A movable robot station stands on four levelling casters, and this part joins each caster to the underside of a closed steel box beam; 1,200 are needed a year. Taking the caster's swivel axis as datum, the caster's top is 73 x 73 mm and 5 mm thick, with four 6.6 mm holes on a 58 mm square for M6 x 12 screws put in from below, while the beam is 80 mm wide with 10 mm corner radii, runs centrally over the axis and ends 55 mm beyond it. Each caster presses up with at most 2.2 kN, on a hall floor that is sometimes wet, and nobody can reach inside the beam.

The beam is closed, so the threads have to be in this part. A flat plate of S235 does it: cut by laser, tapped M6 in four places, tumbled and welded to the beam.

The plate is 8 mm thick. The screws pass 5 mm of caster and engage 7 mm, more than one diameter, and stop 1 mm short of the beam.

It measures 78 mm across the beam and 88 mm along it. That covers the caster's 73 mm top and keeps the plate inside the beam's 80 mm width. Its long edges lie over the beam's rounded corners, which leaves a natural groove for the weld. The corners have a 6 mm radius. On the levelling pad, 16 mm off the axis, the 2.2 kN goes through as pressure. The screws are pulled when the station is lifted, or rolls on its wheels, which stand 40 mm off the axis.

The model, in CadQuery:

```python
"""Caster plate."""

import cadquery as cq

PLATE_T = 8
CASTER_PLATE = (78, 88)
CASTER_HOLES = 58

result = (
    cq.Workplane("XY")
    .rect(*CASTER_PLATE)
    .extrude(PLATE_T)
    .edges("|Z")
    .fillet(6)
    .faces(">Z")
    .workplane(origin=(0, 0, PLATE_T))
    .rarray(CASTER_HOLES, CASTER_HOLES, 2, 2)
    .hole(6)
)
```
